- A drive wheel turns inside the body of a transport vehicle, close to its cables. This part keeps cables and hands off the tread.
- Datum: the base plate's top, under the axle; y along the vehicle, x outward from the wheel's inner face.
- Wheel: 200 mm across, 50 wide, centre 62 mm above the plate. It moves up and down by 10.5 mm.
- Fixing: M5 threads in the plate at y = ±129, x = 31, reached from above. The part goes on after the wheel.
- Load: a hand leaning on top, 80 N.
- Room: y ±150, 212 mm high, x from -5 to 62.
- Indoors; must not rust. 400 a year.

One strip of DC01, laser-cut, bent into an arch and zinc-plated, covers the tread from both ends and above, all but 2 mm at its inner edge. Its feet turn outward, so both screws can be driven from above with the wheel in place.

The uprights' inner faces are 112 mm from the axle's middle, 12 mm clear of the tread. The top is 180 mm up. The raised wheel reaches 172.5 mm, which leaves 7.5 mm. The upper corners are cut at 45°, 62 mm each way, so the arch follows the wheel and still clears it by 11 mm at the top of its travel.

The strip is 58 mm wide and 2 mm thick. Even taken as a loose beam across the 224 mm between uprights, it bends under 80 N with 4.5 N m, or 116 MPa. The fixed feet lower that.

The part in CadQuery (millimetres):

```python
"""Wheel guard. x = 0 is the strip's middle, 31 outward from the wheel's inner face."""

import cadquery as cq

SIDES = (1, -1)
CLEAR = {3: 3.4, 4: 4.5, 5: 5.5, 6: 6.6, 8: 9, 10: 11}  # clearance holes, ISO 273
GUARD_W = 58
GUARD_T = 2
GUARD_HALF = 112
GUARD_H = 180
GUARD_SLOPE = 62
GUARD_FOOT = 28
GUARD_SCREW = 129


def offset_line(points, t):
    """The corners of a line that runs t to the left of the given one."""
    ways = [(cq.Vector(b) - cq.Vector(a)).normalized() for a, b in zip(points, points[1:])]
    left = [cq.Vector(-w.y, w.x) for w in (ways[0], *ways, ways[-1])]
    return [cq.Vector(p) + (a + b) * (t / (1 + a.dot(b))) for p, a, b in zip(points, left, left[1:])]


def folded(points, t, r, width):
    """A bent strip across the YZ plane: t thick to the left of the points, with inside radius r."""
    near, far = [cq.Vector(p) for p in points], offset_line(points, t)
    outline = [(p.x, p.y) for p in near + far[::-1]]
    strip = cq.Workplane("YZ").polyline(outline).close().extrude(width / 2, both=True)
    for k in range(1, len(near) - 1):
        turns_left = (near[k] - near[k - 1]).cross(near[k + 1] - near[k]).z > 0
        inside, outside = (far[k], near[k]) if turns_left else (near[k], far[k])
        for corner, radius in ((inside, r), (outside, r + t)):
            edge = cq.selectors.NearestToPointSelector((0, corner.x, corner.y))
            strip = strip.edges("|X").edges(edge).fillet(radius)
    return strip


GUARD_FEET = [(0, s * GUARD_SCREW) for s in SIDES]

half = [(GUARD_HALF + GUARD_FOOT, 0), (GUARD_HALF, 0), (GUARD_HALF, GUARD_H - GUARD_SLOPE), (GUARD_HALF - GUARD_SLOPE, GUARD_H)]
guard = (
    folded([*[(-y, z) for y, z in half], *half[::-1]], GUARD_T, GUARD_T, GUARD_W)
    .copyWorkplane(cq.Workplane("XY", origin=(0, 0, GUARD_T)))
    .pushPoints(GUARD_FEET)
    .hole(CLEAR[5])
)

result = guard
```
